Loose leads run above the left track gears inside a small robot's hull. They must be kept out of the teeth, and grease kept in. Sizes in mm: "out" from the robot's centre plane, "back" and "up" from the front axle.

- Gears, 73 to 81 out: 42 wide on the axle; 46 wide at 41.5 back, 6.6 up. Pinion: 22 wide at 73.5 back, 6.6 up, 72.5 to 82.5 out.
- Clutch, in line with the axle and inboard of the gears: disc springs 40 wide, 57.4 to 64.9 out; nut 32 wide, 64.9 to 70.9 out.
- Fixing: motor mount, 64 to 72 out, top edge 26.1 up, with M2.5 threads at 68 out, 66 and 83 back.
- Hull wall: 82 out as far as 24 back, then sloping to 86.5 out at 42 back. The front wall is 23 ahead of the axle, and the corner between them has a radius of 20.5.
- It goes in from above through a mouth that ends 78 out and 15.5 ahead of the axle, under a rim whose lower side is 36 up.
- A lead clip is glued on top of the fixing.
- 150 a year.

A thin hood with a stepped skirt and an edge that follows the hull would need a mould or several bent pieces. At 150 a year I print it in PA12 powder, 1.5 mm thick.

The roof's underside is 31 mm above the axle, 1.4 mm over the highest teeth. Its outer edge follows the wall with 0.7 mm to spare. A skirt hangs on the inboard side, 1 mm from the gears' faces, and its lower edge steps up to clear the motor mount. Over the clutch this edge is 17.5 mm above the axle, 1.5 mm clear of the nut. A rear wall closes the end behind the pinion, down to axle height.

Roof and skirt run on to 19 mm ahead of the axle, where the roof's edge lies 72 mm out. The gear's teeth reach 21 mm ahead: a roof that began at 14 mm would leave a gap of 5.5 mm to the hull's round corner at the gear's inboard face, and a lead could sag through it onto them. At 19 mm the gap is about 1 mm, too narrow for a lead.

The roof reaches under the hull's rim. Its top is at 32.5 mm, so the hood can be lowered 8.5 mm inboard of its place and 4 mm behind it, where its front clears the mouth by 0.5 mm, then slid outward and forward and set down. It must be slid 3 mm above its place: that leaves 0.5 mm under the rim, and 0.5 mm between the skirt and the clutch's disc springs.

A foot 25 mm long and 2 mm thick sits on the mount with two M2.5 screws, and leaves room between them for the lead clip.

The part in FreeCAD (millimetres):

```python
"""Left gear guard.

x is back from the axle, and z is out from the motor mount's inboard face, 64 from the robot's centre plane.
y is up from the axle in the right guard, and so down in this one, its mirror image.
"""

import math
import FreeCAD as App
import Part
from FreeCAD import Vector

COVER_CLEAR = 2.9
MODULE = 1
PINION_TEETH = 20
IDLER_TEETH = 44
GEAR_TEETH = 40
IDLER_RISE = 9
IDLER_AT = tuple(MODULE * (GEAR_TEETH + IDLER_TEETH) / 2 * f(math.radians(IDLER_RISE)) for f in (math.cos, math.sin))
MOTOR_AT = (IDLER_AT[0] + MODULE * (IDLER_TEETH + PINION_TEETH) / 2, IDLER_AT[1])  # behind and above the axle
MOUNT_T = 8
TRACK_MOUNT_X = 64
GUARD_T = 1.5
GUARD_FOOT = (62, 87)
GUARD_FOOT_T = 2
GUARD_SKIRT = 17.5
GUARD_ROOF = 31
GUARD_SCREWS = (66, 83)
GUARD_EDGE = [(-19, 72), (-14, 77.5), (-4, 81.3), (26, 81.3), (46, 85.8), (95, 85.8)]  # the roof's edge along the hull's wall: back from the axle, and out from the centre plane
MOUNT_TOP = MOTOR_AT[1] + 19.5


def outline(points):
    return Part.Face(Part.makePolygon(points + points[:1]))


def make_right_gear_guard():
    """A hood that keeps the leads out of a track's gears, and the grease in."""
    inner, top = MOUNT_T - GUARD_T, GUARD_ROOF + GUARD_T
    edge = [(y, x - TRACK_MOUNT_X) for y, x in GUARD_EDGE]
    (front, _), (rear, outer) = edge[0], edge[-1]
    skirt = [(front, GUARD_SKIRT), (IDLER_AT[0] - 3, GUARD_SKIRT), (MOTOR_AT[0] - 15, MOUNT_TOP + 0.5), (rear, MOUNT_TOP + 0.5), (rear, top), (front, top)]
    roof = [(front, inner), *edge, (rear, inner)]
    guard = outline([Vector(x, y, inner) for x, y in skirt]).extrude(Vector(0, 0, GUARD_T))
    guard = guard.multiFuse([
        outline([Vector(x, GUARD_ROOF, z) for x, z in roof]).extrude(Vector(0, GUARD_T, 0)),
        Part.makeBox(GUARD_T, top, outer - inner, Vector(rear - GUARD_T, 0, inner)),
        Part.makeBox(GUARD_FOOT[1] - GUARD_FOOT[0], GUARD_FOOT_T, MOUNT_T + 1, Vector(GUARD_FOOT[0], MOUNT_TOP, -1)),
    ]).removeSplitter()
    for x in GUARD_SCREWS:
        guard = guard.cut(Part.makeCylinder(COVER_CLEAR / 2, GUARD_FOOT_T + 0.2, Vector(x, MOUNT_TOP - 0.1, MOUNT_T / 2), Vector(0, 1, 0)))
    return guard


piece = make_right_gear_guard()

result = piece.mirror(Vector(0, 0, 0), Vector(0, 1, 0))
Part.show(result)
```
